Under each of our conveyors two steel plates, 6 mm thick, hold the drive drum between them. Their inner faces must stay 310 mm apart and parallel. Please design the distance piece that does this; each drive has two, so we need 400 a year.

An M8 x 20 bolt comes through the plate at either end, on the piece's axis, and is tightened to about 16 kN.

A sheet-metal guard, 1.5 mm thick, lies flat against the underside. Two M5 x 12 screws hold it from below, 100 mm to either side of mid-length. The guard comes off for cleaning, so these threads are used often. The belt round the drum passes 45 mm from the axis of your piece. The place is dry and indoors.

A round bar, sawn to 310 mm and tapped, with wire inserts for the guard's screws, is all this takes. The length is the only size that has to be exact, and the sawn ends are the seats for the plates.

The end threads settle the diameter. An M8 hole in a 16 mm bar leaves a 4 mm wall and π/4 x (16² - 8²) = 151 mm² of section. The bolt's 16 kN strains that by 106 MPa, well within 6061-T6. The bar also stays 37 mm away from the belt.

The threads are 17 mm deep, since 14 mm of bolt is left after the plate. That is 1.75 diameters, enough for aluminium.

For the guard, two holes run right across the bar, 100 mm from the middle, and take stainless wire inserts M5, 10 mm long, set from the underside. M5 threads in the bare aluminium would be strong enough, but they wear when a guard comes off this often. The holes are drilled 5.2 mm and cut with the inserts' own tap, which makes the thread 6.04 mm across; the model shows that size. At the sides of so wide a hole the round underside lies 0.6 mm higher than at its lowest line, so the inserts are set 1 mm in from that line. The screws reach 10.5 mm into the bar and find 9.5 mm of thread, 1.9 diameters. A jig sets both holes in line with each other. The alloy needs no coating in this place.

The model, in CadQuery:

```python
"""Tie rod. It lies along z, with mid-length at the origin; its underside faces -y."""

import cadquery as cq

PITCH = {3: 0.5, 4: 0.7, 5: 0.8, 6: 1, 8: 1.25, 10: 1.5, 12: 1.75}
CONVEYOR_W = 310
TIE_D = 16
TIE_TAP = 17
GUARD_SCREW_Y = 100
GUARD_INSERT_D = 6.04  # across the thread for a wire insert M5 x 10: drilled 5.2, cut with the insert's own tap; the insert is set 1 deep, from the underside


def tapped(body, face, d, depth):
    """Blind threads, drilled two pitches deeper."""
    pitch = PITCH[d]
    return body.faces(face).workplane(origin=(0, 0, 0)).cboreHole(d - pitch, d, depth, depth + 2 * pitch)


rod = cq.Workplane("XY").circle(TIE_D / 2).extrude(CONVEYOR_W / 2, both=True)
rod = tapped(rod, ">Z", 8, TIE_TAP)
rod = tapped(rod, "<Z", 8, TIE_TAP)

TIE_CROSS_TAPS = [(0, s * GUARD_SCREW_Y) for s in (-1, 1)]
rod = rod.cut(
    cq.Workplane("XZ")
    .pushPoints(TIE_CROSS_TAPS)
    .circle(GUARD_INSERT_D / 2)
    .extrude(TIE_D, both=True)
)

result = rod
```
